A folded steel case, open at one end, needs a frame there that ties its walls together yet lets a chassis slide through with its devices on, to be wired inside. Taking the centre of the end as datum, the case's inside reaches 128.5 mm to each side and 63.5 mm up and down, with 1.5 mm corner radii. Its two top flanges leave a 224 mm gap, and their upper faces, 65 mm above the datum, carry a cover that must also rest on this frame. The chassis passes between 108 mm on one side and 92 mm on the other, from 42 mm below to 45 mm above. A closing plate is held by four M4 screws on 242 x 112 mm. The cover may bring a leaning hand's 200 N onto the top edge. The case stands indoors, and 400 frames are needed a year.

The frame has to fill the case's section and leave its middle open. It is 1.5 mm DC01, laser cut with one bend, and TIG welded into the case.

The outline is 256.4 x 126.7 mm. Standing on the case's floor, it leaves 0.3 mm at the sides and top, so it drops in without forcing. The top edge bends into a flange 18 mm deep and 223.4 mm long, flush between the case's flanges, so the cover gets a level ledge at this end too. Slots 1.5 mm wide relieve the ends of the bend.

The window is 224 x 102 mm with 6 mm corners. The chassis clears it by 4 mm at the tighter side, 6 mm above and 9 mm below. About 16 mm of sheet remains at the sides and 12 mm above and below. Four 5.4 mm holes at the corners take M4 clinch nuts for the closing plate.

The part in build123d (millimetres):

```python
"""End frame."""

from build123d import *

HEIGHT = 130
DEPTH = 260
SHEET, BEND_R = 1.5, 1.5
EDGE = SHEET + BEND_R  # covers and end plate stop where the bends begin
FLANGE, WELD_GAP = 18, 0.3
MID_Z = HEIGHT / 2
INSET = 9
END_GRID = (DEPTH - 2 * INSET, HEIGHT - 2 * INSET, 2, 2)
END_WINDOW = (DEPTH - 2 * FLANGE, 102, 6)  # the mounting plate slides in here
CLINCH = {3: (4.2, 6.3, 1.5), 4: (5.4, 7.9, 2)}  # hole, body, height
FRONT = (0, -1, 0)


def make_end_wall():
    # Stands on the body's floor with a gap at its other edges, its flange flush between the body's
    flange_l = DEPTH - 2 * (FLANGE + WELD_GAP)
    with BuildPart() as wall:
        with BuildSketch(Plane.YZ):
            with Locations((0, -WELD_GAP / 2)):
                RectangleRounded(DEPTH - 2 * (SHEET + WELD_GAP), HEIGHT - 2 * SHEET - WELD_GAP, BEND_R)
            with Locations((0, MID_Z)):
                Rectangle(flange_l, 2 * EDGE, mode=Mode.SUBTRACT)
                with GridLocations(flange_l + SHEET, 0, 2, 1):  # bend reliefs
                    SlotOverall(2 * (EDGE + SHEET), SHEET, rotation=90, mode=Mode.SUBTRACT)
        extrude(amount=-SHEET)
        root = wall.faces().filter_by(Axis.Z).sort_by_distance((0, 0, MID_Z))[0]
        revolve(root, Axis((-EDGE, 0, MID_Z - EDGE), FRONT), 90)
        with Locations((-EDGE, 0, MID_Z)):
            Box(FLANGE - EDGE, flange_l, SHEET, align=(Align.MAX, Align.CENTER, Align.MAX))
    return wall.part


wall = make_end_wall()
with BuildPart() as frame:
    add(wall)
    with BuildSketch(Plane.YZ):
        RectangleRounded(*END_WINDOW)
        with GridLocations(*END_GRID):
            Circle(CLINCH[4][0] / 2)
    extrude(amount=-SHEET, mode=Mode.SUBTRACT)

result = frame.part
```
